- By moving this pin between three holes, the owner sets how sharply a pool robot curves. It is pulled and pushed by hand, from below, with wet fingers.
- Heights are from the underside of a lower plate. Plate: 0 to 2.5 mm, hole 4.15 mm with a keyway 5.2 × 1.6 mm across it. Then a gap up to 12.2 mm. Then the tray's floor, 12.2 to 15.2 mm, hole 4.2 mm, open above.
- A 6 mm axle, centred at 5.7 mm, leans sideways on the pin with up to 3.2 N.
- The pool floor is 19 mm below the plate.
- The pin must not drop out while driving.
- Chlorinated water and sand. 40,000 a year.

A part that is snapped in and out by hand wants a springy, slippery plastic: moulded acetal.

The shank is 4 mm across and held at both ends, in the plate and in the tray's floor, so 3.2 N from the axle bends it very little. A 7 mm flange stops it at the plate. Below that a waist and a knob give wet fingers a hold; they end 7.2 mm down, well clear of the pool floor.

The tip is split by a 1.5 mm slot, which starts above the axle, so the pin is solid where the axle leans on it. Two barbs, 4.9 mm across, pass the keyway and spring open over the 4.2 mm hole; each half bends 0.44 mm, as the corners of the 1.2 mm wide barbs meet the round hole first. Both sides of the barbs are ramps, because the pin must come out again. That makes it easier to knock loose than a square ledge would. The mould parts along the axis, which frees the waist without slides.

The part in CadQuery (millimetres):

```python
"""Locking pin. Its split tip springs open over the tray's floor; both sides of the barbs are ramps."""

import cadquery as cq

WALL = 3
REAR_D = 50
REAR_AXLE = 6
TUNNEL = 31.5
PIN = 4
KEEPER_T = 2.5
REAR_Z = REAR_D / 2
KEEPER_Z = REAR_Z - REAR_AXLE / 2 - 0.2


def whole(half):
    """A symmetric outline from its half at +x."""
    return [*half, *[(-x, y) for x, y in reversed(half)]]


r, grip = PIN / 2, TUNNEL + WALL - KEEPER_Z + KEEPER_T

pin = (
    cq.Workplane("XZ")
    .polyline([(0, grip + 2.8), (r - 0.3, grip + 2.8), (r, grip + 1.8), (r, 0), (3.5, 0), (3.5, -1.5), (1.8, -2), (1.8, -5), (2.8, -6), (2.8, -7.2), (0, -7.2)])
    .close()
    .revolve(360, (0, 0), (0, 1))
)
barbs = (
    cq.Workplane("XZ")
    .polyline(whole([(r - 0.25, grip - 0.35), (r + 0.45, grip + 0.65), (r + 0.45, grip + 0.9), (r - 0.5, grip + 2.7)]))
    .close()
    .extrude(0.6, both=True)
)
slot = (
    cq.Workplane("XY", origin=(0, 0, grip - 5.7))
    .box(2 * 0.75, 2 * PIN, 5.7 + 3, centered=(True, True, False))
    .edges("|Y and <Z")
    .fillet(0.6)
)

result = pin.union(barbs).cut(slot)
```
